An oil diffusion pump has ring-shaped vapour jets stacked on one another. This tier forms the outside of one jet and the inside of the next one up.

Heights are from the tops of the three spacers it rests on.
- Spacers: flat tops from radius 162 to 177.5 mm, outer faces at 184.5. They must centre the tier.
- Lower jet: the neck inside it is 360 across and ends at −18. The slot round it is 5 wide, and the vapour must leave downwards and outwards, 30° from the axis.
- Upper jet: a cap with a 160 bore hangs round this tier's upper end, at +187, again with a 5 slot. Three spacers for the cap stand on that end.
- Chimney: 144 outside, ending at +179. Its vapour is for the upper jet.
- Clamped with 200 N, near 230 °C; washed in solvent.
- Yearly need: 60. Press dies are too dear.

Two slots and a chimney fix the radii, and the sheet between them is free. I spin it from 2 mm DC01 in three stages. It never narrows on its way down, so it comes off each former, and its corners are rounded. Nickel plating protects it from rust without paint in the vacuum.

The neck is 150 outside, which leaves 5 to the cap's 160 bore. Its 146 bore passes the chimney with 1 all round, so the chimney's vapour goes on to the upper jet. The top edge is folded in to a 114 opening, which gives the cap's spacers a flat to stand on.

A 45° cone leads down to the flat step that rests on the lower spacers. The skirt's bore there is 370: 5 from the lower neck and 0.5 from the spacers. It hangs upright to 34 below the step, so it overlaps the neck by 16, then flares at 30° for about 40 to aim the jet.

CAD program (CadQuery, mm):

```python
"""Top tier. Its upper end is at z = 0, so the tops of the spacers it rests on are at z = -187."""

from math import cos, radians, sin, tan
import cadquery as cq

JET_T = 2
JET_GAP = 5
JET_LIFT = 18
JET_LIP = 18
JET_BEND = 6
FLARE = 30
SKIRT_L = 40
TOP_JET = (75, 885)
MID_JET = (180, 680)


def polar(r, angle, *z):
    return (r * cos(radians(angle)), r * sin(radians(angle)), *z)


def bent_line(line, corners, bends):
    """Draw on through the corners, rounding each inner one to its bend radius."""
    points = [cq.Vector(*corner) for corner in corners]
    for before, corner, after, bend in zip(points, points[1:], points[2:], bends):
        u, v = (before - corner).normalized(), (after - corner).normalized()
        half = u.getAngle(v) / 2
        start, end = corner + u * (bend / tan(half)), corner + v * (bend / tan(half))
        middle = corner + (u + v).normalized() * (bend / sin(half) - bend)
        line = line.lineTo(start.x, start.y).threePointArc(middle, end)
    return line.lineTo(*corners[-1])


def nozzle(wall_r, step_z):
    """The seating step's corner and the flared skirt that overhangs the tier below."""
    r, (down, out) = wall_r + JET_GAP, polar(SKIRT_L, FLARE)
    return [(r, step_z), (r, step_z - 2 * JET_LIFT), (r + out, step_z - 2 * JET_LIFT - down)]


def lip(wall_r):
    return [(wall_r - JET_LIP, -JET_T), (wall_r - JET_T, -JET_T)]


def tier_line(jet, below):
    r, step_r, step_z = jet[0] - JET_T, below[0] - JET_LIP - JET_BEND, below[1] + JET_LIFT - jet[1]
    return [*lip(jet[0]), (r, step_z + step_r - r), (step_r, step_z), *nozzle(below[0], step_z)]


inside = tier_line(TOP_JET, MID_JET)
t = JET_T

# how far each corner moves from the inside of the sheet to the outside
slope, flare = t * tan(radians(45 / 2)), t * tan(radians(FLARE / 2))
shifts = [(0, t), (t, t), (t, slope), (slope, t), (t, t), (t, flare), polar(t, FLARE)]
outside = [(x + dx, z + dz) for (x, z), (dx, dz) in zip(inside, shifts)]

# the outside bends share their centres with the inside ones
wide, tight = JET_BEND + t, JET_BEND - t

profile = cq.Workplane("XZ").moveTo(*inside[0])
profile = bent_line(profile, inside, [JET_BEND] * 5)
profile = profile.lineTo(*outside[-1])
profile = bent_line(profile, outside[::-1], [tight, wide, tight, tight, wide])

result = profile.close().revolve(360, (0, 0, 0), (0, 1, 0))
```
